The back of each motor joint in a drone's camera mount is open, with an angle sensor, its plug and some cables inside. This part covers it. It sits on the flat face of a round arm end, 45 mm across, with a 31.5 mm bore; two M2.5 threads lie opposite each other on a 38 mm circle. A groove in that face, 8.4 mm wide and 5 mm deep, leads the cables out along the arm. The cables bulge up to 3.6 mm out of the bore. On one joint of the three, a small driving tube with a 16 mm foot is bonded to the inside of the cover, and its foot must lie 4 mm beyond the arm's face. The sensor reads a ring magnet close by, so nothing here may disturb the field. 180 a year, used in dry air.

Steel would bend the magnet's field near the sensor, so I choose aluminium 6061, which doesn't, and turn the cover from bar. It is a shallow cup, 45 mm across like the arm end and 5.5 mm high.

The recess is 31.5 mm wide, the same as the bore, and 4 mm deep. That clears the 3.6 mm of cable and puts the floor just where the driving tube's foot must lie, so one shape serves all three joints. The floor is 1.5 mm thick.

The rim left around the recess is 6.75 mm wide and takes two 2.9 mm holes for the M2.5 screws. These must be A4 stainless steel or brass, not plain steel, since one of them ends about 5 mm from the sensor. A 1 mm chamfer runs round the outer edge; the 4.7 mm screw heads still sit fully on the flat inside it.

CAD program (build123d, mm):

```python
"""Joint cap."""

import math
from build123d import *

Z = Vector(0, 0, 1)
CUT = Mode.SUBTRACT
CLEAR = {2: 2.4, 2.5: 2.9, 3: 3.4, 4: 4.5}


def polar(r, degrees):
    return r * math.cos(math.radians(degrees)), r * math.sin(math.radians(degrees))


def ring_of(r, count, first=0):
    return [polar(r, first + 360 * k / count) for k in range(count)]


def level(points, z):
    return [(x, y, z) for x, y in points]


JOINT_D = 45
EYE_BORE = 31.5
LID_SCREWS = ring_of(19, 2, 90)
CAP_T, CAP_ROOM = 5.5, 4  # the cap's recess takes the encoder's plug and the turn of its wires


def outline(plane, points):
    """A sketch through the corners (u, v) or (u, v, radius)."""
    with BuildSketch(plane) as sketch:
        Polygon(*[p[:2] for p in points], align=None)
        for u, v, r in (p for p in points if len(p) > 2):
            fillet(sketch.vertices().sort_by_distance((u, v, 0))[0], r)
    return sketch.sketch


def rods(points, way, d, length, mode=Mode.ADD):
    with Locations(*[Plane(p, z_dir=way).location for p in points]):
        Cylinder(d / 2, length, align=(Align.CENTER, Align.CENTER, Align.MIN), mode=mode)


def holes(points, way, d, depth):
    rods(points, way, d, depth, CUT)


def revolved(profile, mode=Mode.ADD):
    """A profile in r, z about the z axis."""
    revolve(outline(Plane.XZ, profile), Axis.Z, mode=mode)


JOINT_CAP_PROFILE = [(0, -CAP_T), (JOINT_D / 2 - 1, -CAP_T), (JOINT_D / 2, 1 - CAP_T), (JOINT_D / 2, 0), (EYE_BORE / 2, 0), (EYE_BORE / 2, -CAP_ROOM), (0, -CAP_ROOM)]

with BuildPart() as cap:
    revolved(JOINT_CAP_PROFILE)
    holes(level(LID_SCREWS, 0), -Z, CLEAR[2.5], CAP_T)

result = cap.part
```
